On this cell the whole can is negative, right up to the rim round the positive button. A flat metal strip, 10 mm wide, will be welded to the button and run out across that rim. If the two touch, the cell is shorted. Design the insulation between them.

From the cell's axis and the can's end face: the can is 18.4 mm across with a 0.5 mm rounded edge, and the button is 7 mm across and stands 0.5 mm above the face. The strip must still lie flat on the button for welding. A shrunk film later presses the strip towards the cell, which may reach 60 °C. It has to stay in place by itself until the strip is welded. There are two in each battery, so 100,000 a year.

Insulation is needed all round the button, because the strip may leave in any direction. A flat ring does that and needs no orientation.

I use self-adhesive fish paper, a tough card that resists being cut by the strip's edge and sticks to the can until welding. It is 0.3 mm thick. The button stands 0.5 mm high, so the strip meets the button first and passes 0.2 mm above the ring. Card thicker than 0.5 mm would lift the strip off its weld.

The 8 mm bore leaves 0.5 mm round the button. The outside is 18 mm, which covers the end face out to the can's rounded edge. That leaves a web of 5 mm, wide enough to handle and to cut cleanly on a steel-rule die.

CAD program (CadQuery, mm):

```python
"""Insulating ring."""

import cadquery as cq

RING_D, RING_BORE, CARD_T = 18, 8, 0.3

result = (
    cq.Workplane("XY")
    .circle(RING_D / 2)
    .circle(RING_BORE / 2)
    .extrude(CARD_T)
)
```
